This is the centre segment of a three-part prosthetic middle finger. Datum: middle of its lower hinge, x along the hinge, y to the back, z toward the tip.

Below, two eyes of 3.6 mm radius, x = ±2.75 to ±5.3, hold a 2 mm pin, and the stop face at z = 0 reaches y = 11.5. The tip hinges at z = 29 on a 5 mm wide tongue of 3.6 mm radius; its back is flat at y = 6. Neighbours are bevelled at 46° in front. The joints bend 90° and 70°.

Two 0.8 mm lines meet here. One arrives behind the lower hinge at x = 1.2 and 4 mm radius, and ends in a hollow M4 x 0.7 screw, 7 mm long with 2.5 mm of travel, adjustable on the finished finger. The other rounds the lower hinge's front at x = -1.2 and ends behind the tip's hinge at 4 mm radius, to bend the tip 70° for 90° here. Lines pull up to 190 N. The tendon runs 5.3 mm in front. Door pushes: 30 N backward at z = 47.5. Yearly need: 20.

Two lines share the lower tongue at different radii, so it is stepped. One half has a radius of 3.6 mm for the line at 4. The other has 2.7 mm, since the tip's line needs 4 x 70 / 90 = 3.1 mm.

The screw's hole leans back 12°. A driver's way 4.3 mm wide carries on from it, opens on the spine and passes about 2 mm over the tip's back, so the line can be set on the finished finger. The hole is tapped for 9.5 mm, which keeps the whole 7 mm screw engaged through its travel; 190 N is about 3 MPa in the thread.

The push makes 30 x 47.5 = 1,425 N mm. The spine's stop acts about 10 mm behind the pin and takes 142 N. Towards the tip the spine falls to 6 mm.

It is PETG, filament-printed solid on its back with layers along the finger, then drilled and tapped.

The model, in CadQuery:

```python
"""Middle centre."""

import math
import cadquery as cq

RUN_D = 2.2
GLUE_D = 2.1
FIT_PLAY = 0.15
MIDDLE_L = (31, 29, 23.5)
FINGER_RANGES = (90, 90, 70)
FINGER_W, DIGIT_BACK = (13.4, 13, 12.4), 6  # widths; hinge edge to the flat back
FINGER_FRONT = 7.5  # hinge edge to the round front
FINGER_TENDON = 5.3  # hinge edge to the tendon
FRONT_R, BACK_CHAMFER = 5.8, 0.8
FINGER_BEVEL = 46
TENDON_BORE = 2.2
BORE_SET, MOUTH_R, MOUTH_TURN = 0.75, 4, 46  # the bore lies behind the tendon, and curves forward into each bevel to give it a round lip
DRILL_PAST = 1
TONGUE_X = 2.5
HINGE_SKIN = 1.2
HINGE_PLAY = 0.25
FINGER_EYE_R = 3.6  # eyes and tongue round the root of each notch, which stays sharp only at the sides
FINGER_STOPS = (14, 11.5, DIGIT_BACK)  # hinge edge to the back, at each joint
STOP_LAND, STOP_RELIEF, SPINE_LEAN, SPINE_KNEE = 3, 0.3, 18, 16  # a spine butts only on its outer land; its flanks lean in, and it falls to the next stop from its knee
PUNCH_D = 1  # a pin goes in from the far side and takes a drop of glue there; it is driven out through this notch
LINE_D, LINE_X, LINE_BORE = 0.8, 1.2, 2  # braided UHMWPE, 900 N; its lane where two share a tongue, and its bore
LINE_R = FINGER_EYE_R + LINE_D / 2  # its radius on a finger's plain tongue; the radii set the ratios
ADJUSTER_D = 4
ADJUSTER_PITCH = 0.7
ADJUSTER_L = 7
ADJUSTER_TRAVEL = 2.5
ADJUSTER_LEAN = 12
ADJUSTER_MOUTH = 15.5
TAP_RUN_OUT = 1.2
TAP_L, ADJUSTER_CORE = ADJUSTER_L + ADJUSTER_TRAVEL, ADJUSTER_D - ADJUSTER_PITCH


def tan(degrees):
    return math.tan(math.radians(degrees))


def sin(degrees):
    return math.sin(math.radians(degrees))


def cos(degrees):
    return math.cos(math.radians(degrees))


def rod(start, direction, d, length):
    return cq.Solid.makeCylinder(d / 2, length, cq.Vector(start), cq.Vector(direction))


def across(z, d, x0, x1):
    """A round bar along x at a height."""
    return rod((x0, 0, z), (1, 0, 0), d, x1 - x0)


def hinge_x(k):
    """Half the width over the eyes of hinge k."""
    return FINGER_W[k] / 2 - HINGE_SKIN


def eyes(k, z, play=0):
    """The two eyes of hinge k; with play, their room in the segment above."""
    inner, outer = TONGUE_X + HINGE_PLAY - play, hinge_x(k) + play
    d = 2 * (FINGER_EYE_R + play)
    return [across(z, d, -outer, -inner), across(z, d, inner, outer)]


def pin_way(k, z):
    """The notches in the flat sides: the pin's, and the punch's."""
    half = hinge_x(k)
    return [across(z, RUN_D, -2 * half, -half), across(z, PUNCH_D, half, 2 * half)]


k = 1

length, width, back = MIDDLE_L[k], FINGER_W[k], FINGER_STOPS[k]
far = FINGER_FRONT + 1

shoulder = DIGIT_BACK - BACK_CHAMFER
back_x = width / 2 - (back - shoulder) * tan(SPINE_LEAN)
section = (
    cq.Sketch()
    .polygon([
        (width / 2, shoulder), (back_x, back), (-back_x, back), (-width / 2, shoulder),
        (-width / 2, -FINGER_FRONT), (width / 2, -FINGER_FRONT), (width / 2, shoulder),
    ])
    .vertices("<Y").fillet(FRONT_R)
    .reset()
    .vertices(">Y").chamfer(BACK_CHAMFER)
    .reset()
)
part = cq.Workplane("XY").placeSketch(section).extrude(length)

# the bevels, the fall of the spine and the relief of its stop
for points in (
    [(0, 0), (-far, far * tan(FINGER_BEVEL)), (-far, 0)],
    [(0, length), (-far, length), (-far, length - far * tan(FINGER_BEVEL))],
    [(FINGER_STOPS[k + 1], length), (back, SPINE_KNEE), (back, length)],
    [(-far, 0), (back - STOP_LAND, 0), (back - STOP_LAND, STOP_RELIEF), (-far, STOP_RELIEF)],
):
    part = part.cut(cq.Workplane("YZ").polyline(points).close().extrude(width, both=True))

# the line that starts below this segment's tongue and crosses to the next
pays, takes = LINE_R * FINGER_RANGES[2] / FINGER_RANGES[1], LINE_R
slant = math.degrees(math.asin((pays + takes) / length))
start = cq.Vector(-LINE_X, -pays * cos(slant), pays * sin(slant))
end = cq.Vector(0, takes * cos(slant), length - takes * sin(slant))
heading = (end - start).normalized()
part = part.cut(rod(start - heading * DRILL_PAST, heading, LINE_BORE, (end - start).Length + 2 * DRILL_PAST))

# the upper hinge
room_x = TONGUE_X + HINGE_PLAY
part = part.cut(across(length, 2 * (LINE_R + HINGE_PLAY) + LINE_D, -room_x, room_x))
for notch in pin_way(k + 1, length):
    part = part.cut(notch)
for eye in eyes(k + 1, length):
    part = part.union(eye)
part = part.cut(across(length, GLUE_D, -hinge_x(k + 1), hinge_x(k + 1)))

# the tendon's bore curves out through both bevels
bore_y = FINGER_TENDON - BORE_SET
end_y = bore_y + MOUTH_R * (1 - cos(MOUTH_TURN))
end_z = end_y * tan(FINGER_BEVEL)
turn_z = end_z + MOUTH_R * sin(MOUTH_TURN)
out_y, out_z = end_y + TENDON_BORE * sin(MOUTH_TURN), end_z - TENDON_BORE * cos(MOUTH_TURN)
tendon_way = (
    cq.Workplane("YZ")
    .moveTo(-out_y, out_z)
    .lineTo(-end_y, end_z)
    .tangentArcPoint((-bore_y, turn_z), relative=False)
    .lineTo(-bore_y, length - turn_z)
    .tangentArcPoint((-end_y, length - end_z), relative=False)
    .lineTo(-out_y, length - out_z)
    .wire()
)
tendon_start = cq.Plane(origin=(0, -out_y, out_z), xDir=(1, 0, 0), normal=(0, sin(MOUTH_TURN), cos(MOUTH_TURN)))
part = part.cut(cq.Workplane(tendon_start).circle(TENDON_BORE / 2).sweep(tendon_way))

# the line from below ends here, in a hole printed at its core size and then tapped
leaves = cq.Vector(LINE_X, LINE_R * cos(ADJUSTER_LEAN), -LINE_R * sin(ADJUSTER_LEAN))
heading = cq.Vector(0, sin(ADJUSTER_LEAN), cos(ADJUSTER_LEAN))
hole = leaves + heading * ADJUSTER_MOUTH
part = part.cut(rod(hole, heading * -1, ADJUSTER_CORE, TAP_L + TAP_RUN_OUT))
part = part.cut(rod(leaves - heading * DRILL_PAST, heading, LINE_BORE, ADJUSTER_MOUTH - TAP_L + 2 * DRILL_PAST))
# the screwdriver's way to it
part = part.cut(rod(hole, heading, ADJUSTER_D + 2 * FIT_PLAY, length))

# the lower hinge, with a tongue stepped to the radii of its two lines
for room in eyes(k, 0, HINGE_PLAY) + pin_way(k, 0):
    part = part.cut(room)
part = part.union(across(0, 2 * pays - LINE_D, -TONGUE_X, 0))
part = part.union(across(0, 2 * LINE_R - LINE_D, 0, TONGUE_X))
part = part.cut(across(0, RUN_D, -TONGUE_X, TONGUE_X))

result = part
```
